A white cover is needed for the round service opening at the end of a robot joint, 6,000 a year. It sits in a coloured plastic ring that four screws pull down. The ring is 3.5 mm thick, with a bore of 93 mm that widens to 94.6 mm over the lowest 1.5 mm. Under both lies a foam gasket with a 92 mm bore, its top level with the ring's underside. The joint's housing carries this foam only on its wall, outside 106.8 mm, and on four ribs at the screws, which reach in to 94.8 mm; further in it hangs free. Coffee splashes and wiping cloths reach the outside, and people push on it with their hands.

The ring already has the screws, so the cap needs none: the ring traps it upward, and glue holds it the other way. I give it a rim 94.3 mm across and 1.5 mm high that lies in the ring's wide part, while the face above it, 92.7 mm across, fills the bore and ends flush with the ring. Once glued in, ring and cap go on as one piece, and the cap cannot come out upward.

The gasket does not shut the joint between the two plastics, as nothing backs the foam under the rim. The glue has to do that, and it alone keeps a pushing hand from driving the cap down into the joint. It must therefore run without a break all round, on the rim's upper side and up the edge of the face. 200 N on the 0.6 mm wide step alone (176 mm²) is a mean of only about 1.1 MPa, but the disc bends under the hand and peels the glue at its edge. If the ring stays stiff, 200 N spread over the face bends that edge with 200 / (8π) = 8 N mm per mm, and on glue 2 mm high this is up to 6 × 8 / 2² = 12 MPa, which bonded ABS may not bear. The glue is therefore not proven yet: glued samples must take 200 N from a palm-sized pad on the middle of the face, and still be tight afterwards. The face is a plain 2 mm disc, raised 1.5 mm above the gasket, which leaves that height to the wires below. It is moulded in ABS. All upright edges lean by at least 0.05 mm, so it leaves a simple two-part mould without slides.

CAD program (CadQuery, mm):

```python
"""Large cap. z = 0 is the rim's underside, level with the ring's; the outer face is at the top."""

import cadquery as cq

ring_id, ring_t = 93, 3.5  # the ring's bore and thickness

CAP_WALL = 2
REBATE = 1.5
REBATE_W = 0.8

r, t = ring_id / 2 - 0.15, ring_t

# Half section (radius, z)
result = (
    cq.Workplane("XZ")
    .polyline([
        (0, t - CAP_WALL),
        (r - 2, t - CAP_WALL),
        (r - 1, 0),
        (r + REBATE_W, 0),
        (r + REBATE_W - 0.05, REBATE),
        (r, REBATE),
        (r - 0.05, t),
        (0, t),
    ])
    .close()
    .revolve(360, (0, 0, 0), (0, 1, 0))
)
```
